Used stain, buffer and rinse water, up to about 9 mL a minute in all while the lines are primed, leave a staining platen through a hole at the low end of its trough. We need the pipe that takes them down to the waste tank.

Take heights from the platen's underside. The hole is reamed to 8 mm in acetal and is 8.6 deep up to the trough floor. Directly below the platen lies a 2 thick shelf with a 12 mm hole on the same axis. The tank's flat roof is 30 below the datum. Its opening reaches at least 8.5 from the pipe's axis on every side. The user pulls the tank out horizontally to empty it, with no connection to undo.

The liquid contains methanol and must not get onto the shelf. Quantity: 1,000 a year.

Since the tank has to slide away freely, the pipe only hangs over its opening. It reaches 28 down and so ends 2 above the tank's roof.

It is turned from acetal bar, which withstands methanol. The upper shank carries a barb and a plain land 4 long, both 8.08 across. Pressed into the 8 mm hole, the barb grips and the land seals, without glue or a separate ring. The shank is 7 long, so it stops 1.6 below the trough floor and no rim holds liquid back.

A flange 10 across and 2 thick stops the pipe against the platen. It sits inside the shelf's 12 mm hole with 1 to spare all round. Below it the pipe is 8 across with a 6 bore, and carries the liquid past the shelf.

CAD program (build123d, mm):

```python
"""Drain pipe, drawn upside down: z = 0 is the platen's underside and +z points down to the tank."""

from build123d import *

PRESS = 0.08  # interference in plastics
DRAIN_D = 8
SPOUT_IN = 7
DRAIN_BORE = 6
DRAIN_LONG = 28


def barbed(d):
    """A shank that is pressed into a reamed hole of the platen: a barb, then the land that seals."""
    r = (d + PRESS) / 2
    return [(d / 2 - 0.3, -SPOUT_IN), (r, 1.5 - SPOUT_IN), (d / 2 - 0.2, 1.5 - SPOUT_IN), (d / 2 - 0.2, 3 - SPOUT_IN), (r, 3 - SPOUT_IN), (r, 0), (d / 2 + 1, 0), (d / 2 + 1, 2)]


DRAIN_OUTLINE = [*barbed(DRAIN_D), (DRAIN_D / 2, 2), (DRAIN_D / 2, DRAIN_LONG)]
outline = DRAIN_OUTLINE
bore = DRAIN_BORE

with BuildPart() as p:
    with BuildSketch(Plane.XZ):
        Polygon((bore / 2, outline[0][1]), *outline, (bore / 2, outline[-1][1]), align=None)
    revolve(axis=Axis.Z)

result = p.part
```
